This is the shaft of a 5000 rpm servo motor, 6,000 a year, with all places counted from the mounting face. Forward it has a standard 19 j6 end from 2.3 to 40 mm, without keyway and with an M6 thread 16 deep, where a belt pulls 490 N at 20 mm; behind the face come a 20 x 47 x 14 bearing centred at 18.35, which a DIN 471 circlip must lock, rotor cores of 25 mm bore from 36 to 112.2 with a 2 mm balance disc at each end and an 8 x 7 x 70 key, and a 15 x 35 x 11 bearing centred at 129.5. An encoder plugs into the rear end, 142 mm behind, with a 1:3 taper of 9.25 mm at the mouth and an M4 screw, and torque peaks at 19.8 N m.

Everything is round except the keyway, so the shaft is turned from C45 bar, and its journals are ground between centres.

The diameters fall from one 30 mm collar toward both ends. The cores slide on from the rear, on a seat of 24.97 mm, and their front disc stops at the collar. The front bearing goes on from the other end against a 26 mm neck.

The front journal is 20 k5 and the rear one 15 k5, so neither inner ring creeps. A 1.3 mm groove, 19 mm at its floor, takes the circlip. With its notch, it is the weakest section near the load: 490 x 31.4 / 673 mm³ = 23 MPa in bending and 15 MPa in torsion at peak, low for C45 even with a notch factor of 3.

The keyway is 4 mm deep. The M6 thread runs 17.5 mm in, and a small dimple on the front face marks the encoder's zero.

The part in CadQuery (millimetres):

```python
"""Shaft."""

import math
import cadquery as cq

LEAD_IN = 0.5
TAP_DRILL = {2.5: 2.05, 3: 2.5, 4: 3.3, 6: 5}
FLANGE_T = 10.2
SEAL_FLOOR = -5.2
FRONT_BEARING, REAR_BEARING = (20, 47, 14, 28.6), (15, 35, 11, 21.4)  # 6204 and 6202
BORE_CLIP_T = 1.75
BORE_CLIP_EDGE = 3.9
SHAFT_CLIP_GROOVE = 19
SHAFT_CLIP_SLOT = 1.3
FRONT_BEARING_FACE = SEAL_FLOOR - LEAD_IN - BORE_CLIP_EDGE - BORE_CLIP_T
FRONT_BEARING_BACK = FRONT_BEARING_FACE - FRONT_BEARING[2]
WAVE_H = 1.7
SHIM_T = 0.5
HOUSING_L = 127
HOUSING_END = -FLANGE_T - HOUSING_L
STACK_FRONT = -36
ROWS = 3
ROW_L = 25.4
CORE_BORE = 25
CORE_PLAY = 0.03  # a core slides on, the key's round nose turns it into line, and retaining compound fills fit and keyway
DISC_T = 2
KEY_W = 8
KEY_H = 7
KEY_L = 70
KEY_SUNK = 4
CORE_BACK = STACK_FRONT - ROWS * ROW_L
KEY_MIDDLE = (STACK_FRONT + CORE_BACK) / 2
SHAFT_D, SHAFT_L, SHAFT_STEP, END_THREAD, END_DRILLED = 19, 40, 2.3, 17.5, 21
CENTRE_D = 8
DIMPLE_R, DIMPLE_D = 6.8, 1.6  # marks the encoder's zero
JOURNAL_FIT = 0.008  # k5
NECK_D, COLLAR_OD, COLLAR_W, REAR_NECK_D, TAIL_D, SHAFT_END = 26, 30, 3, 19.5, 14.5, -142
REAR_BEARING_BACK = HOUSING_END + SHIM_T + WAVE_H
TAPER_D, TAPER_L, TAPER_RATIO, TAPER_THREAD, TAPER_DRILLED = 9.25, 9, 3, 21, 24


def slope(angle):
    return math.tan(math.radians(angle))


def section(points):
    """A closed outline through (radius, z) points, to revolve about z."""
    return cq.Workplane("XZ").polyline(points).close()


def tapped(size, thread, drilled):
    """What drill and tap take out, from z = 0 downward."""
    r = TAP_DRILL[size] / 2
    return section([(0, 0), (size / 2, 0), (size / 2, -thread), (r, -thread), (r, -drilled), (0, -drilled - r * slope(20))]).revolve()


FRONT_JOURNAL, REAR_JOURNAL, CORE_SEAT = FRONT_BEARING[0] + JOURNAL_FIT, REAR_BEARING[0] + JOURNAL_FIT, CORE_BORE - CORE_PLAY
COLLAR_BACK, SEAT_END, REAR_BEARING_FACE = STACK_FRONT + DISC_T, CORE_BACK - DISC_T - 2, REAR_BEARING_BACK + REAR_BEARING[2]
FRONT_STEPS = [(SHAFT_D, SHAFT_L, SHAFT_STEP), (FRONT_JOURNAL, SHAFT_STEP, FRONT_BEARING_BACK), (NECK_D, FRONT_BEARING_BACK, COLLAR_BACK + COLLAR_W), (COLLAR_OD, COLLAR_BACK + COLLAR_W, COLLAR_BACK)]
REAR_STEPS = [(TAIL_D, SHAFT_END, REAR_BEARING_BACK - 1), (REAR_JOURNAL, REAR_BEARING_BACK - 1, REAR_BEARING_FACE), (REAR_NECK_D, REAR_BEARING_FACE, SEAT_END), (CORE_SEAT, SEAT_END, COLLAR_BACK)]


def stepped(steps):
    """Profile points of (diameter, from, to) steps that rise from a shaft's end, each with its lead-in chamfer."""
    points = []
    for d, start, end in steps:
        edge = min(LEAD_IN, d / 2 - points[-1][0]) if points else 0.8
        lead = [(d / 2 - edge, start)] if not points or d / 2 - edge > points[-1][0] + 0.01 else []
        points += [*lead, (d / 2, start + math.copysign(edge, end - start)), (d / 2, end)]
    return points


shaft = section([(0, SHAFT_L), *stepped(FRONT_STEPS), *stepped(REAR_STEPS)[::-1], (0, SHAFT_END)]).revolve()

# circlip groove
groove = (
    cq.Workplane("XY", origin=(0, 0, FRONT_BEARING_FACE))
    .circle(NECK_D / 2)
    .circle(SHAFT_CLIP_GROOVE / 2)
    .extrude(SHAFT_CLIP_SLOT)
)
shaft = shaft.cut(groove)

down, up = cq.Vector(0, 0, -1), cq.Vector(0, 0, 1)
centre = cq.Solid.makeCone(CENTRE_D / 2, 0, CENTRE_D / 2 / slope(30), cq.Vector(0, 0, SHAFT_L), down)
dimple = cq.Solid.makeCone(DIMPLE_D / 2, 0, DIMPLE_D / 2, cq.Vector(0, DIMPLE_R, SHAFT_L), down)
shaft = (
    shaft.cut(tapped(6, END_THREAD, END_DRILLED).translate((0, 0, SHAFT_L)))
    .cut(cq.Workplane(obj=centre))
    .cut(cq.Workplane(obj=dimple))
)

# the encoder's taper and screw
screw = tapped(4, TAPER_THREAD, TAPER_DRILLED).rotate((0, 0, 0), (1, 0, 0), 180).translate((0, 0, SHAFT_END))
taper = cq.Solid.makeCone(TAPER_D / 2, (TAPER_D - TAPER_L / TAPER_RATIO) / 2, TAPER_L, cq.Vector(0, 0, SHAFT_END), up)
shaft = shaft.cut(screw).cut(cq.Workplane(obj=taper))

# keyway
keyway = (
    cq.Workplane("XZ", origin=(0, CORE_BORE / 2 - KEY_SUNK, KEY_MIDDLE))
    .slot2D(KEY_L, KEY_W, 90)
    .extrude(-KEY_H)
)
result = shaft.cut(keyway)
```
